On a test rig a pneumatic cylinder lies between two parallel bars. The bars slide by hand to set its reach and are then locked. Design the guide for one bar.

- Datums: the cylinder's axis, and the face of the plate that carries the guide.
- Bar: 30 mm square, its centre 55 mm from the axis and 40 mm from the plate.
- A 2 mm plastic liner lies against the bar's outer side, the one away from the cylinder.
- Two M6 clamp levers, 50 mm apart along the bar, pull on a slot bar inside that outer side. Each pulls about 3.3 kN.
- The plate has two M6 threads, 80 mm apart along the bar and 78 mm from the axis.
- The cylinder needs the space within 45 mm of its axis.
- The guide must hold 500 N along the bar when locked. 160 a year.

Two levers at 3.3 kN and a friction of 0.2 on the liner hold 1.3 kN, against the 500 N asked. What remains is a stiff channel that keeps the bar straight, so I mill it from a 120 × 65 × 40 mm block of 6061 and powder coat it with the channel masked. About 0.08 mm of powder on each wall would take a third of the bar's play.

The channel is 30.5 mm wide, which gives the bar 0.25 mm each side, and 25 mm deep. With the liner in, 23 mm of the bar sits inside. The open side faces the cylinder and stops 47 mm from its axis.

The floor under the liner is 15 mm thick, because the levers press on it and the fixing screws run through it. Those are two 6.6 mm holes across the full 65 mm, 40 mm either side of the middle. The lever holes are at 25 mm, so the two pairs cross without meeting.

The model, in CadQuery:

```python
"""Reach guide. Takes a bar of an arm, here the lower one; z is from the rod, and y from the plate that carries it."""

import cadquery as cq

BAR = 30
BAR_Z = 55
GUIDE_L, GUIDE_W, GUIDE_Z, GUIDE_PLAY, GUIDE_OFFSET = 120, 65, (47, 87), 0.25, 40
GUIDE_HOLES = [(u, s * 78) for u in (-40, 40) for s in (-1, 1)]
LOCK_X = (-25, 25)
LINER_T = 2  # acetal under each bar
CLEAR = {3: 3.4, 4: 4.5, 5: 5.5, 6: 6.6, 8: 9}

low, high = -GUIDE_Z[1], -GUIDE_Z[0]
bed = -BAR_Z - BAR / 2 - LINER_T

channel = cq.Workplane("XY", origin=(0, -GUIDE_OFFSET, bed)).box(
    GUIDE_L, BAR + 2 * GUIDE_PLAY, high - bed, centered=(True, True, False)
)
lock_holes = (
    cq.Workplane("XY", origin=(0, 0, bed))
    .pushPoints([(x, -GUIDE_OFFSET) for x in LOCK_X])
    .circle(CLEAR[6] / 2)
    .extrude(low - bed)
)
plate_holes = (
    cq.Workplane("XZ")
    .pushPoints([(u, v) for u, v in GUIDE_HOLES if v < 0])
    .circle(CLEAR[6] / 2)
    .extrude(GUIDE_W)
)

guide = (
    cq.Workplane("XY", origin=(0, -GUIDE_W / 2, low))
    .box(GUIDE_L, GUIDE_W, high - low, centered=(True, True, False))
    .cut(channel)
    .cut(lock_holes)
    .cut(plate_holes)
)

result = guide
```
